- Lid over a round well in a robot's shoulder casting; it keeps fingers and dirt off the screws and cable inside.
- Datum: the flat rim round the well, on the well's axis.
- Well: 51 mm in diameter. On one side the casting rises from the rim at a radius of 27 mm.
- Two M2 threads in the rim, 30 mm to each side of the axis, at right angles to that rise.
- The arm's cable enters through the well's wall, from 2.5 mm below the rim downward.
- The arm swings past above and comes no nearer than 20 mm.
- No load but a pushing thumb. Seen from outside.
- Needed: 200 a year, two in each robot.

The cable sets how far the lid may reach in. Its locating ring is 2.2 mm deep, which stays 0.3 above the cable's opening. At 50 mm outside it drops into the 51 mm well with 0.5 all round, and the two screws do the rest.

The disc is 53 mm across, so it covers the well's edge by 1 mm and keeps 0.5 from the rising casting. Its rim is bevelled. Only the screws need more reach, so two ears 7 mm wide run out to them, 67 mm over their ends.

A 2 mm thickness is enough for a thumb's push on a lid this small. It is printed in PA12 and painted to match the casting; 200 a year don't pay for a mould.

CAD program (OpenSCAD, mm):

```openscad
// Shoulder cap.

$fn = 96;
eps = 0.01;

CLEARANCE = 2.4;  // M2
CAP_SCREWS = [[0, -30], [0, 30]];
well = 51;

r = well / 2;

module drill(z, spots, d, depth) {
    for (p = spots)
        translate([p[0], p[1], z - depth - eps])
            cylinder(d = d, h = depth + 2 * eps);
}

// A round piece from its half section, given as radius and z.
module revolved(profile) {
    rotate_extrude()
        polygon(profile);
}

module pill(w, h) {
    hull()
        for (x = [-1, 1] * (w - h) / 2)
            translate([x, 0])
                circle(d = h);
}

difference() {
    union() {
        revolved([
            [0, 0], [r - 2.2, 0], [r - 2.2, -2.2], [r - 0.5, -2.2], [r - 0.5, 0],
            [r + 1, 0], [r + 1, 1], [r, 2], [0, 2]
        ]);
        linear_extrude(2)
            rotate(90)
                pill(norm(CAP_SCREWS[1] - CAP_SCREWS[0]) + 7, 7);
    }
    drill(2, CAP_SCREWS, CLEARANCE, 2);
}
```
